- Closes the service opening in a robot's back and carries its controls.
- Datum: centre of the hatch, seen from behind the robot; x right, y up.
- Recess in the body shell: 91 × 141 mm, corner radius 8.5, with a flat seat. Inside it a 60 × 84 mm window, centred at y −10. Bosses for 2.9 mm screws at (±37, ±62).
- Power button at (15, 17) and charging socket at (0, −37): both 16 mm threaded barrels with nuts.
- Rocker switch at (−15, 17): needs a 22 × 19.6 mm cut-out in a 3 mm panel.
- A cable socket, 24 × 21 mm, is bonded inside at (0, −11).
- Load: plugging in the charger, about 40 N.
- Opened by technicians; 1,000 a year.

A flat lid is enough here, since everything mounts through it or on its back. I rout it from 3 mm ABS sheet, and finish the rocker's corners with a 1 mm cutter; a laser would melt the edges and give off hydrogen cyanide. A mould would add nothing at 1,000 a year, and the rocker's clips need exactly that thickness.

The plate is 90 × 140 mm with 8 mm corners, which leaves 0.5 mm to the recess all round. Four 3.3 mm holes take the screws. The two barrels get 16.2 mm holes, and the rocker a rectangular cut-out with 0.5 mm corners.

The lid rests on the seat round the window, so it spans only 60 mm at the charging socket. Taken as a strip 40 mm wide, less the hole, 40 N gives 40 × 60/4 = 600 N mm on 23.8 × 3²/6 = 36 mm³. That is 17 MPa, under half of what ABS bears.

CAD program (FreeCAD, mm):

```python
"""Hatch."""

import FreeCAD as App
import Part
from FreeCAD import Vector

WALL = 3  # thickness of the lid, as the rocker's clips need it
SCREW_WAY = 3.3
HATCH_SIZE = (90, 140)
HATCH_SCREWS = (74, 124)
PANEL_HOLE = 16.2
SWITCH_AT = (15, 17)
RELEASE_AT = (-15, 17)
CHARGER_AT = (0, -37)
ROCKER_CUT = (22, 19.6)
EDGE = 0.5


def corners(wide, long, x=0, y=0):
    """The four corners of a rectangle about (x, y)."""
    return [(x + i * wide / 2, y + k * long / 2) for i in (1, -1) for k in (1, -1)]


def holes(spots, d):
    return [Part.makeCylinder(d / 2, WALL, Vector(x, y, 0)) for x, y in spots]


def rounded_box(wide, long, radius, x=0, y=0):
    box = Part.makeBox(wide, long, WALL, Vector(x - wide / 2, y - long / 2, 0))
    upright = [e for e in box.Edges if e.BoundBox.ZLength > WALL / 2]
    return box.makeFillet(radius, upright)


hatch = rounded_box(*HATCH_SIZE, 8)
cuts = holes(corners(*HATCH_SCREWS), SCREW_WAY)
cuts += holes([SWITCH_AT, CHARGER_AT], PANEL_HOLE)
cuts.append(rounded_box(*ROCKER_CUT, EDGE, *RELEASE_AT))
hatch = hatch.cut(cuts)

result = hatch
Part.show(result)
```
